Cables and air climb a robot's arm in a corrugated conduit, 36 mm across, and loop over the elbow. Something has to hold the conduit just below that loop.

Datum: the elbow pivot; distances down the arm, toward its rear, and out from the flat steel cheek it may be fixed to.
- The cheek is 25 thick, reaches 50 mm to either side of the arm's centre line, and ends 212 down.
- A round cap, 80 across and 8 high, covers the pivot.
- The conduit's centre is 96 toward the rear and 25 out. It should be held at 64 and 143 down.
- The pull on the conduit is up to 100 N, and it flexes at every stroke.
- The conduit must be replaceable without taking the holder off.

Yearly need: 200.

The conduit runs beyond the cheek's edge, so the holder must step out and over. I use 3 mm stainless sheet, laser-cut and bent twice, which needs no paint where ties rub.

Two tabs, 29 wide, lie on the cheek at 64 and 143 down, each with two holes for M6 screws. The upper tab stays 9.5 mm from the pivot's cap. From the tabs, two webs rise 41 mm to one common spine, 240 long, which starts 35 mm above the pivot and guides the conduit into its loop.

The spine's edge is 82 toward the rear and passes the conduit with about 3 mm to spare. A 5.5 mm hole beside each tab lets a cable tie go over the edge and round the conduit, so a new conduit needs only new ties.

The worst pull is straight outward. It comes from the loop, so the upper tab may take all of it: 100 N, 64 mm beyond its outer screw, gives about 190 MPa beside the hole. That is close under the sheet's yield point of 210 MPa, but it swings only 95 MPa either side of its mean, which the sheet bears at every stroke.

CAD program (build123d, mm):

```python
"""Upper conduit bracket."""

from functools import cache
from build123d import *

CLEAR = {3: 3.4, 4: 4.5, 5: 5.5, 6: 6.6, 8: 9, 10: 11, 12: 13.5, 16: 17.5, 20: 22}  # ISO 273, medium
TUBE_W = 100
FORK_T = 25
FORK_OUT = TUBE_W / 2 + FORK_T
CLIP_T, CLIP_OUT, CLIP_TAB, CLIP_TIE_IN = 3, 116, 29, 12
UPPER_CLIP = dict(tabs=(-64, -143), ties=(-143, -64), holes=(10, 32), start=0, web=48, edge=82, ends=(-205, 35), conduit=(96, 100))
DOWN = (Align.CENTER, Align.CENTER, Align.MAX)


def on_top(points, z):
    return [Pos(x, y, z) for x, y in points]


def drill(spots, d, depth):
    """Holes in the part being built, each down the z of its spot."""
    with Locations(*spots):
        Cylinder(d / 2, depth, align=DOWN, mode=Mode.SUBTRACT)


def outline(points):
    """A face through (x, y) or (x, y, corner radius)."""
    with BuildSketch() as sketch:
        with BuildLine():
            Polyline(*[p[:2] for p in points], close=True)
        make_face()
        for x, y, radius in (p for p in points if len(p) == 3):
            fillet(sketch.vertices().sort_by_distance((x, y, 0))[0], radius)
    face = sketch.face()
    return face if face.normal_at().Z > 0 else -face


def folded(path, t, radii):
    """Section of a bent sheet in the XZ plane: its underside follows path, and it is t thick to the left; radii are inside."""
    ways = [(Vector(*b) - Vector(*a)).normalized() for a, b in zip(path, path[1:])]
    lefts = [Vector(-w.Y, w.X) for w in ways]
    under, over = [path[0]], [Vector(*path[0]) + lefts[0] * t]
    over = [(over[0].X, over[0].Y)]
    for point, a, b, radius in zip(path[1:], lefts, lefts[1:], radii):
        far, folds_up = Vector(*point) + (a + b) * (t / (1 + a.dot(b))), a.cross(b).Z > 0
        under.append((*point, radius + t * folds_up))
        over.append((far.X, far.Y, radius + t * (not folds_up)))
    last = Vector(*path[-1]) + lefts[-1] * t
    return Plane.XZ * outline([*under, path[-1], (last.X, last.Y), *over[::-1]])


def clip_path(clip, rise):
    return [(clip["start"], 0), (clip["web"], 0), (clip["web"], rise), (clip["edge"], rise)]


def conduit_bracket(clip, rise):
    """Tabs on the arm, a web and a spine to which the conduit is tied; y runs down the arm."""
    ends, tabs = sorted(-s for s in clip["ends"]), [-s for s in clip["tabs"]]
    with BuildPart() as part:
        extrude(Pos(0, ends[0], 0) * folded(clip_path(clip, rise), CLIP_T, [CLIP_T] * 2), ends[1] - ends[0], dir=(0, 1, 0))
        with BuildPart(mode=Mode.INTERSECT):
            with Locations(*[(clip["web"], y, 0) for y in tabs]):
                Box(200, CLIP_TAB, 200)
            with Locations((clip["web"] + 8, 0, 0)):
                Box(100, 2000, 200, align=(Align.MIN, Align.CENTER, Align.CENTER))
        drill(on_top([(n, y) for n in clip["holes"] for y in tabs], CLIP_T), CLEAR[6], CLIP_T)
        drill(on_top([(clip["edge"] - CLIP_TIE_IN, -s) for s in clip["ties"]], rise + CLIP_T), 5.5, CLIP_T)
    return part.part


UPPER_CLIP_RISE = CLIP_OUT - FORK_OUT


@cache
def make_upper_conduit_bracket():
    return conduit_bracket(UPPER_CLIP, UPPER_CLIP_RISE)


result = make_upper_conduit_bracket()
```
